Four quadcopter arms are gripped from above by this plate. It also carries the control boards and the middle posts of the upper deck.

Coordinates run from the plate's centre, in millimetres:
- Arm bolts, M3, come from below at (±28, ±22) and (±28, ±36.5). They are undone in the field with one key.
- Board screws, M3: (±15.25, ±15.25).
- Deck posts, 5 mm across, M3: (±16, ±36.5).
- Centre key, M3: (0, ±5), screwed from above through the plate. The key's other two screws, at (±5, 0), come from below and end 1 mm short of the plate.
- The underside lies flat on arms 6 mm thick.
- With 40 N of lift at its motor, an arm presses up on the plate's outer edge with about 205 N, close to its two bolts.
- Every gram is lifted in flight.
- Needed: 400 a year.

The outer of each arm's two bolts stands about 4 mm from the edge where 205 N presses up. That lever is short, so the plate can be thin. I use 2 mm 7075-T6 sheet, drilled and routed. Knurled press nuts sit in it, so one key undoes an arm and no nut comes loose.

The outline is 64 × 81 mm. It reaches 4 mm past the bolt centres in both directions, leaving 1.9 mm of metal outside each 4.2 mm hole. Between the bolt groups the waist draws in to 51 mm, because no screw sits near its edges. The remaining holes are 3.2 mm clearance for M3; the two at (±5, 0) stay empty.

There are no pockets: the sheet is already thin, and its flat underside has to bear on the arms.

CAD program (FreeCAD, mm):

```python
"""Clamp plate."""

import math
import FreeCAD as App
import Part
from FreeCAD import Vector

CLAMP_T = 2
POST_X = 16
POST_MID_Y = 36.5
M3_HOLE = 3.2
BOLT_X, BOLT_Y = 28, (22, 36.5)
PRESS_NUT_HOLE = 4.2
HUB_X, HUB_Y, HUB_R = 32, 40.5, 3.5  # corners of the plate's two wide ends
WAIST_X, WAIST_Y, WAIST_SLOPE = 25.5, 12.5, 8
STACK_PITCH = 30.5
KEY_SCREW_R = 5
CORNERS = [(-1, -1), (-1, 1), (1, 1), (1, -1)]  # front right, rear right, rear left, front left


def four(x, y):
    return [(sx * x, sy * y) for sx, sy in CORNERS]


def polar(r, angle):
    return r * math.cos(math.radians(angle)), r * math.sin(math.radians(angle))


BOLTS = [p for y in BOLT_Y for p in four(BOLT_X, y)]
MID_POSTS = four(POST_X, POST_MID_Y)
STACK = four(STACK_PITCH / 2, STACK_PITCH / 2)
KEY_SCREWS = [polar(KEY_SCREW_R, angle) for angle in (0, 180, 90, 270)]  # two from below, two from above


def outline(corners):
    """A face through corners (x, y, radius)."""
    points = [Vector(x, y, 0) for x, y, r in corners]
    arcs = []
    for i, (x, y, r) in enumerate(corners):
        p = points[i]
        to_last = (points[i - 1] - p).normalize()
        to_next = (points[(i + 1) % len(points)] - p).normalize()
        inward = (to_last + to_next).normalize()
        half_angle = to_last.getAngle(to_next) / 2
        setback = r / math.tan(half_angle)
        middle = p + inward * (r / math.sin(half_angle) - r)
        arcs.append((p + to_last * setback, middle, p + to_next * setback))

    edges = []
    for i, (start, middle, end) in enumerate(arcs):
        edges.append(Part.Arc(start, middle, end).toShape())
        edges.append(Part.LineSegment(end, arcs[(i + 1) % len(arcs)][0]).toShape())
    return Part.Face(Part.Wire(edges))


def all_round(quarter):
    """The corners of one quarter, from the X axis to the Y axis, mirrored into the other three."""
    half = quarter + [(-x, y, r) for x, y, r in reversed(quarter)]
    return half + [(x, -y, r) for x, y, r in reversed(half)]


CLAMP_HOLES = {M3_HOLE: MID_POSTS + STACK + KEY_SCREWS, PRESS_NUT_HOLE: BOLTS}

plate = outline(
    all_round([(WAIST_X, WAIST_Y, 5), (HUB_X, WAIST_Y + WAIST_SLOPE, 4), (HUB_X, HUB_Y, HUB_R)])
).extrude(Vector(0, 0, CLAMP_T))
holes = [
    Part.makeCylinder(d / 2, CLAMP_T + 2, Vector(x, y, -1))
    for d, places in CLAMP_HOLES.items()
    for x, y in places
]

result = plate.cut(holes)
Part.show(result)
```
